A survey drone's body is closed by two half skins that meet on its vertical centre plane. This is the right one. Sizes are from the nose tip: aft, and up or down.
- Encloses two battery packs, together 176 mm wide, from 346 to 560 aft and from 44 below to 105 above.
- Meets the wing root 150 mm out from the centre plane: chord 355, leading edge 537 aft and 68 up.
- Ends 1770 aft in a round motor plate, 70 across, centred 45 up.
- Passes a leg spring, 21 × 5, at 426.5 aft and 60 down.
- Leaves openings for lids, on the centre plane, on top (about 85 to 505 and 850 to 1125 aft) and below (558 to 808).
- Takes air vents at 1205 aft, 51 up, and at 1599 aft, 37 up, with necks 58.4 × 20.4 and 30.4 × 14.4.
- Takes on the centre plane, on top: a plug's 8 mm stem at 542 aft, the satellite antenna's 14 mm stem at 1162, the tail's 10.5 mm posts at 1511 and 1628 and its connector at 1574. Below: the fin's 8 mm pegs at 1505 and 1600 and a 6 mm aerial at 1645.
- Takes on its side: three 4 mm breathers, two latch plates on top of the wing fairing with two screws each, and two M3 screws into the motor plate.
- Behind 1143 it carries its half of the tail's load as a tube: 30 N at 1600 aft.
- Rain, dust, knocks; low drag. 150 a year, with little money for tools.

The skin must be smooth, tough and light, and 150 a year won't pay for costly moulds. Polycarbonate sheet, vacuum formed over a plug to a 1.5 mm wall, suits that. Parting on the centre plane lets the half draw off sideways.

The section is a full oval, about 118 mm from centre plane to flank at its widest, which clears the packs, and it tapers to the 70 mm motor plate. The wing fairing is formed in one with the flank and flares into it, so no joint there can leak.

Hatch openings, vent windows, the leg slot and screw holes are routed afterwards. The leg slot is 24 × 8, 1.5 mm clear all round the spring. Hatch openings leave 0.7 mm round each lid.

At 1143 aft the tail's load gives 30 N × 457 mm over about 10,300 mm³, or 1.3 MPa. At 1320, where the tube is slimmer, it gives 30 N × 280 mm over about 5,700 mm³, or 1.5 MPa, still far below the 60 MPa or so at which polycarbonate yields.

The model, in FreeCAD:

```python
"""Right fuselage shell. x runs toward the left wing, y aft from the nose tip, z up from the floor; the nose tip is at z = 240."""

import FreeCAD as App
import Part
from FreeCAD import Vector
from math import cos, hypot, pi, radians, sin, sqrt

BOND = 0.16  # glue line
SEAM = BOND / 2  # each half shell stops this far from its parting
DRILL_REACH = 4  # each way from a skin's face
FUSELAGE_ROWS = [(0, 7, 233, 247, 2), (30, 32, 217, 270, 2.15), (80, 61, 198, 303, 2.3), (160, 89, 176, 343, 2.3), (260, 108, 158, 376, 2.3),
                 (380, 118, 148, 396, 2.3), (520, 117, 149, 402, 2.3), (680, 107, 161, 395, 2.3), (850, 91, 178, 379, 2.3), (1000, 75, 196, 363, 2.3),
                 (1160, 58, 214, 344, 2.3), (1320, 45, 228, 327, 2.3), (1480, 37, 238, 317, 2.2), (1620, 35, 245, 317, 2.1), (1730, 35, 250, 320, 2),
                 (1770, 35, 250, 320, 2)]
FUSELAGE_WALL = 1.5
TAIL_Y = 1770
THRUST_Z = 285
TAIL_D = 70
ROOT_BLEND = 16  # how far the root fairing flares where it meets the flank
VENTS = {"inlet": (1205, 291, 66, 28), "outlet": (1599, 277, 38, 22)}  # y, z, length, height
BREATHERS, BREATHER_D = [(175, 240), (253, 235), (686, 213)], 4  # y, z on each flank
DOME = (18, 4, 8)
DOME_Y = 542
GNSS_Y = 1162
GNSS_STEM = 14
LEG_Z = 180
LEAF_T = 5
LEAF_ROOT = 21
LEAF_Y = 426.5
ROOT_X, ROOT_Y, WING_Z = 150, 537, 308
WING = (355, 0.03, 0.115)  # root chord, camber, thickness
TAIL_SCREWS = (1511, 1628)
TAIL_PLUG_Y = 1574
HATCH_SIZES = {"front": (300, 302, 9, 1, (-212, 218), (118, 215)),
               "rear": (980, 335, -5, 1, (-133, 143), (900, 115)),
               "belly": (680, 200, 4.5, -1, (-125, 125), (300, 300))}
HATCH_GAP = 0.7
AERIAL = (6, 150)
AERIAL_Y = 1645
FIREWALL_SCREW = 7
LATCH_PARTS = (0.225, 0.79)
KEEPER_X = 140
KEEPER_SCREWS = 13
LATCH_LIFT = 0.15
POST_D = 10
DOWN = Vector(0, 0, -1)


def curve(points, closed=False):
    spline = Part.BSplineCurve()
    spline.interpolate(Points=points, PeriodicFlag=closed, Parameters=[float(k) for k in range(len(points) + closed)])
    return spline


def ring(*curves):
    """Closes a chain of curves with straight lines."""
    edges = []
    for a, b in zip(curves, (*curves[1:], curves[0])):
        edges.append(a.toShape())
        if (a.EndPoint - b.StartPoint).Length > 1e-6:
            edges.append(Part.makeLine(a.EndPoint, b.StartPoint))
    return Part.Wire(edges)


def loft(sections):
    return Part.makeLoft(sections, True, False, False, 8)


def sideways(outline, reach=200):
    """A side view, drawn at x = 0, as a solid through both sides."""
    return Part.Face(outline).translated(Vector(-reach, 0, 0)).extrude(Vector(2 * reach, 0, 0))


def spaced(*marks):
    """Stations from marks that alternate place, step, place."""
    out = []
    for a, step, b in zip(marks[::2], marks[1::2], marks[2::2]):
        count = max(round((b - a) / step), 1)
        out += [a + (b - a) * k / count for k in range(count)]
    return [*out, marks[-1]]


def batten(rows):
    """Slopes at the rows of smooth curves over their first column, faired like a bent batten."""
    steps = [b[0] - a[0] for a, b in zip(rows, rows[1:])]
    rates = [[(v - u) / h for u, v in zip(a, b)] for a, b, h in zip(rows, rows[1:], steps)]
    slopes = [rates[0], *([2 * p * q / (p + q) if p * q > 0 else 0 for p, q in zip(a, b)] for a, b in zip(rates, rates[1:])), rates[-1]]
    for _ in range(20):
        slopes[0] = [(3 * r - s) / 2 for r, s in zip(rates[0], slopes[1])]
        for k, (g, h) in enumerate(zip(steps, steps[1:]), 1):
            slopes[k] = [(h * (3 * p - a) + g * (3 * q - b)) / (2 * (g + h))
                         for p, q, a, b in zip(rates[k - 1], rates[k], slopes[k - 1], slopes[k + 1])]
    return slopes


FUSELAGE_SLOPES = batten(FUSELAGE_ROWS)
STATIONS = spaced(0, 5, 15, 7.5, 30, 12, 80, 20, 160, 33, 260, 55, 1620, 37, 1730, 20, TAIL_Y)


def row(y):
    """Half width, keel, crown and fullness of the fuselage at y."""
    k = min(max(sum(r[0] <= y for r in FUSELAGE_ROWS) - 1, 0), len(FUSELAGE_ROWS) - 2)
    h = FUSELAGE_ROWS[k + 1][0] - FUSELAGE_ROWS[k][0]
    t = (y - FUSELAGE_ROWS[k][0]) / h
    return [(1 + 2 * t) * (1 - t) ** 2 * a + t * (1 - t) ** 2 * h * p + t * t * (3 - 2 * t) * b + t * t * (t - 1) * h * q
            for a, b, p, q in zip(FUSELAGE_ROWS[k], FUSELAGE_ROWS[k + 1], FUSELAGE_SLOPES[k], FUSELAGE_SLOPES[k + 1])][1:]


def sizes(y, inset=0):
    """Half width, half height, height of the middle, fullness. inset is a depth under the outer face."""
    wide, keel, crown, full = row(y)
    side, under, over, _ = (inset * hypot(1, b - a) for a, b in zip(row(y - 0.5), row(y + 0.5)))
    return max(wide - side, 0.4), max((crown - over - keel - under) / 2, 0.4), (crown - over + keel + under) / 2, full


def half_width(y, z, inset=0):
    wide, high, mid, full = sizes(y, inset)
    return wide * max(1 - abs((z - mid) / high) ** full, 0) ** (1 / full)


def height(y, side=1):
    """z of the crown (1) or keel (-1) at x = 0."""
    _, high, mid, _ = sizes(y)
    return mid + side * high


def on_flank(y, z):
    """A place on the left flank and the way out of it."""
    x = half_width
    normal = Vector(2, x(y - 1, z) - x(y + 1, z), x(y, z - 1) - x(y, z + 1))
    return Vector(x(y, z), y, z), normal.normalize()


def section_points(y, inset, seam=0):
    """Round a section from the right flank over the crown."""
    wide, high, mid, full = sizes(y, inset)
    points = []
    for k in range(24):
        c, s = -cos(k * pi / 12), sin(k * pi / 12)
        r = (abs(c) ** full + abs(s) ** full) ** (-1 / full)
        points.append(Vector(seam + (wide - seam) * c * r, y, mid + high * s * r))
    return points


def section(y, inset=0):
    return Part.Wire([curve(section_points(y, inset), closed=True).toShape()])


def flank(y, inset=0):
    """The left half of a section, from the seam at the crown to the seam at the keel."""
    half = curve(section_points(y, inset, SEAM), closed=True)
    half.segment(6, 18)
    return half


def half_shell(wall):
    sections = []
    for y in STATIONS:
        inner = flank(y, wall)
        inner.reverse()
        sections.append(ring(flank(y), inner))
    return loft(sections)


def fuselage_solid(inset, y0, y1):
    first = max(sum(y <= y0 for y in STATIONS) - 3, 0)
    last = sum(y <= y1 for y in STATIONS) + 3
    return loft([section(y, inset) for y in STATIONS[first:last]])


def foil_point(part, side, chord, camber, thick, out=0):
    """y and z on a NACA four-digit section at that part of its chord, out beyond the inside of the skin."""
    def spot(u):
        t = u * u
        mean = camber * (1 - ((t - 0.4) / (0.4 if t < 0.4 else 0.6)) ** 2)
        half = 5 * thick * (0.2969 * u - 0.126 * t - 0.3516 * t ** 2 + 0.2843 * t ** 3 - 0.1036 * t ** 4)
        return Vector(t * chord, (mean + side * half) * chord + side * SEAM * t, 0)
    here = spot(sqrt(part))
    along = (spot(sqrt(part) + 1e-4) - spot(sqrt(part) - 1e-4)).normalize()
    return here.x - side * along.y * out, here.y + side * along.x * out


def fairing_point(x, part, side, inset=0):
    """On the root fairing: the wing's root section, flaring into the flank."""
    def grown(out):
        return Vector(ROOT_X, ROOT_Y, WING_Z) + Vector(0, *foil_point(part, side, *WING, out)) + Vector(0, -4, 2.2 * side) * part ** 6
    far = grown(ROOT_BLEND) + Vector(0, 0.3, -0.5 * side) * (ROOT_BLEND * part ** 4)
    reach, spread = ROOT_X - half_width(far.y, far.z), far - grown(0)

    def flare(at):
        t = (ROOT_X - at) / reach
        steep = 0.15 * t + 0.85 * t ** 3
        return spread * (steep / (1 + (steep / 1.8) ** 3) ** (1 / 3))
    here = grown(FUSELAGE_WALL - inset * hypot(1, (flare(x + 1) - flare(x)).Length)) + flare(x)
    return Vector(x, here.y, here.z)


def root_fairing(inset=0, last=ROOT_X + 7):
    spots, sections = [((k / 14) ** 2, 1 if k < 0 else -1) for k in range(-14, 15)], []
    for x in spaced(60 - inset, 7, last):
        line = curve([fairing_point(x, *spot, inset) for spot in spots])
        a, b = line.EndPoint, line.StartPoint
        sections.append(ring(line, Part.Arc(a, (a + b) * 0.5 + Vector(0, 0.43 * (b - a).Length, 0), b)))
    return loft(sections)


def crossing(inside, a, b):
    """Where a test that holds at a stops holding, on the way to b."""
    for _ in range(30):
        a, b = ((a + b) / 2, b) if inside((a + b) / 2) else (a, (a + b) / 2)
    return a


def hatch_opening(y, z, slope, side, ends, radii, margin=HATCH_GAP):
    """Cutter for a lid in the fuselage's skin, larger all round by margin. The lid's own frame has the rim at z = 0 and z outward."""
    at = App.Placement(Vector(0, y, z), App.Rotation(Vector(1, 0, 0), slope) * App.Rotation(Vector(0, 1, 0), 90 - 90 * side))

    def edge(k, x):
        """y of the front (0) or rear (1) edge."""
        return ends[k] - (2 * k - 1) * (radii[k] - sqrt(max(radii[k] ** 2 - x * x, 0)))

    def covers(x, y, z):
        p = at.multVec(Vector(x, y, z))
        return abs(p.x) < half_width(p.y, p.z, FUSELAGE_WALL)

    sides = []
    for k, outward in enumerate((-1, 1)):
        corner = crossing(lambda x: covers(x, edge(k, x), 0), 0, 115)
        points = []
        for x in (corner, 0.75 * corner, 0):
            v = edge(k, x)
            points.append(Vector(0, v + outward * margin, crossing(lambda w: covers(x, v, w), 0, 150) - margin))
        sides.append(points)
    front, rear = Part.Arc(*sides[0][::-1]), Part.Arc(*sides[1])
    # the cut runs on through the crown
    a = rear.EndPoint + rear.toShape().tangentAt(rear.LastParameter) * 6
    b = front.StartPoint - front.toShape().tangentAt(front.FirstParameter) * 6
    up = Vector(0, 0, 150)
    outline = ring(front, rear, Part.LineSegment(a, a + up), Part.LineSegment(b + up, b))
    return sideways(outline).transformed(at.toMatrix())


def keeper_screws(part):
    """Places of a keeper's two screws, each with the way out of the skin."""
    here = fairing_point(KEEPER_X, part, 1)
    along = fairing_point(KEEPER_X + 5, part, 1) - fairing_point(KEEPER_X - 5, part, 1)
    normal = along.cross(fairing_point(KEEPER_X, part + 1e-3, 1) - here).normalize()
    across = normal.cross(along).normalize()
    return [(here + normal * (LATCH_LIFT + 0.05) + across * (k * KEEPER_SCREWS / 2), normal) for k in (1, -1)]


def firewall_screw(angle):
    outward = Vector(cos(radians(angle)), 0, sin(radians(angle)))
    return Vector(0, TAIL_Y + BOND - FIREWALL_SCREW, THRUST_Z) + outward * (TAIL_D / 2), outward


KEEPER_SCREW_AT = [screw for part in LATCH_PARTS for screw in keeper_screws(part)]
BREATHER_AT = [on_flank(*spot) for spot in BREATHERS]
FIREWALL_SCREW_AT = [firewall_screw(angle) for angle in (45, -45)]
FIN_PEG_AT = [(Vector(0, y, height(y, -1)), DOWN) for y in (1505, 1600)]
AERIAL_AT = (Vector(0, AERIAL_Y, height(AERIAL_Y, -1)), DOWN)


def drilled(holes):
    """Cutters for holes through a skin, each given as its place (with its direction) and diameter."""
    return [Part.makeCylinder(d / 2, 2 * DRILL_REACH, at - along * DRILL_REACH, along) for (at, along), d in holes]


def window(y, z, long, high, radius, reach=200):
    """A rounded rectangle in side view, as a solid through both sides."""
    box = Part.makeBox(2 * reach, long, high, Vector(-reach, y - long / 2, z - high / 2))
    return box.makeFillet(radius, [e for e in box.Edges if e.Length > 2 * reach - 1])


def flank_windows():
    """What is routed through each fuselage half, besides the hatch openings."""
    return {"inlet vent": window(*VENTS["inlet"][:2], *(v - 7 for v in VENTS["inlet"][2:]), 4),
            "outlet vent": window(*VENTS["outlet"][:2], *(v - 7 for v in VENTS["outlet"][2:]), 4),
            "leg": window(LEAF_Y, LEG_Z, LEAF_ROOT + 3, LEAF_T + 3, 3.2)}


def fuselage_holes():
    crown = [(DOME_Y, DOME[2] + 0.2), (GNSS_Y, GNSS_STEM + 0.5), (TAIL_PLUG_Y, 20), *((y, POST_D + 1) for y in TAIL_SCREWS)]
    return [*((at, BREATHER_D + 0.1) for at in BREATHER_AT), *((at, 3.4) for at in KEEPER_SCREW_AT + FIREWALL_SCREW_AT),
            *((at, 8.5) for at in FIN_PEG_AT), (AERIAL_AT, AERIAL[0] + 0.2),
            *(((Vector(0, y, height(y)), DOWN), d) for y, d in crown)]


def fuselage_half():
    fairing = root_fairing(last=ROOT_X - BOND)
    fairing = fairing.cut(fuselage_solid(FUSELAGE_WALL / 2, ROOT_Y - 30, ROOT_Y + WING[0] + 30))
    half = half_shell(FUSELAGE_WALL).fuse(fairing).removeSplitter()
    half = half.cut(root_fairing(FUSELAGE_WALL))
    half = half.cut([hatch_opening(*hatch) for hatch in HATCH_SIZES.values()])
    half = half.cut([*flank_windows().values()] + drilled(fuselage_holes()))
    return half.removeSplitter()


part = fuselage_half()

result = part.mirror(Vector(0, 0, 0), Vector(1, 0, 0))
Part.show(result)
```
